To shut a diaphragm valve, a spring's 310 N must reach two 0.1 mm foils through this part, which moves down by 0.35 and rests on their domed middle; the stroke is set on assembly. Take the top of the dome, with the valve open, as datum: the guide is an 8.1 mm bore in a ring whose top is 2.1 up, and below the foils is a plastic seat with a face 4 to 5.8 across. The spring acts through one of two parts, either a 6 mm rod, in a housing with a pocket 8.5 across that ends 4.7 up, or a plate 14.3 wide with a 5.8 hole in its middle, which must not land on the ring. With the valve open, the end of either stands 4 up. It works dry, on the air side, and 4,000 are needed a year for four valves a stick.

One piece has to serve both drives. The rod presses on its middle, the plate only outside a 5.8 hole, so the top is a plain flat face, 7.4 across inside its broken edge. Under the plate about 17 mm² carry the load, or 310 / 17 = 18 MPa, which is little for 316L. That steel also stays free of rust without a coating. The part is turned from bar.

The underside is crowned to a radius of 60. A flat face would press the foils flat and bend them sharply at its rim. The crown falls away by about 0.12 towards the edge, so the foils keep a gentle dome while they are pressed onto the seat.

The length is 4, to fill the space between the dome and the rod or plate with the valve open. With the valve shut, the top is still 4 - 0.35 - 2.1 = 1.55 above the ring, so the wide plate cannot land there and take load off the seat. It also stays 0.7 below the roof of the pocket. Buttons are sorted by length on assembly to set the stroke.

CAD program (build123d, mm):

```python
"""Button."""

from build123d import *

EDGE = 0.3
BUTTON_D = 8
BUTTON_H = 4
BUTTON_CROWN = 60


def turned(z, outside, inside=(), edge=EDGE):
    """Revolves steps of (diameter, top[, chamfer]) that rise from z, and chamfers their outer corners."""
    def corners(steps):
        tops = [z] + [s[1] for s in steps]
        return [(Vector(d / 2, h), c[0] if c else edge) for (d, top, *c), low in zip(steps, tops) for h in (low, top)]

    ring = corners(outside) + corners(inside or [(0, outside[-1][1])])[::-1]
    points = []
    for (a, _), (b, size), (c, _) in zip(ring[-1:] + ring, ring, ring[1:] + ring):
        if b.X > 0 and size and (b - a).cross(c - b).Z > 0:
            size = min(size, 0.45 * (a - b).length, 0.45 * (c - b).length)
            points += [b + (a - b).normalized() * size, b + (c - b).normalized() * size]
        else:
            points.append(b)
    with BuildSketch(Plane.XZ) as section:
        Polygon(*points, align=None)
    revolve(section.sketch, Axis.Z)


def round_off(z, flat, radius, d):
    """Crowns the underside at z, outside a flat."""
    with BuildSketch(Plane.XZ) as waste:
        with Locations((flat / 2, z - 1)):
            Rectangle((d - flat) / 2 + 0.5, 2, align=Align.MIN)
        with Locations((flat / 2, z + radius)):
            Circle(radius, mode=Mode.SUBTRACT)
    revolve(waste.sketch, Axis.Z, mode=Mode.SUBTRACT)


crowned = True

with BuildPart() as p:
    turned(0, [(BUTTON_D, BUTTON_H)])
    if crowned:
        round_off(0, 0, BUTTON_CROWN, BUTTON_D)

result = p.part
```
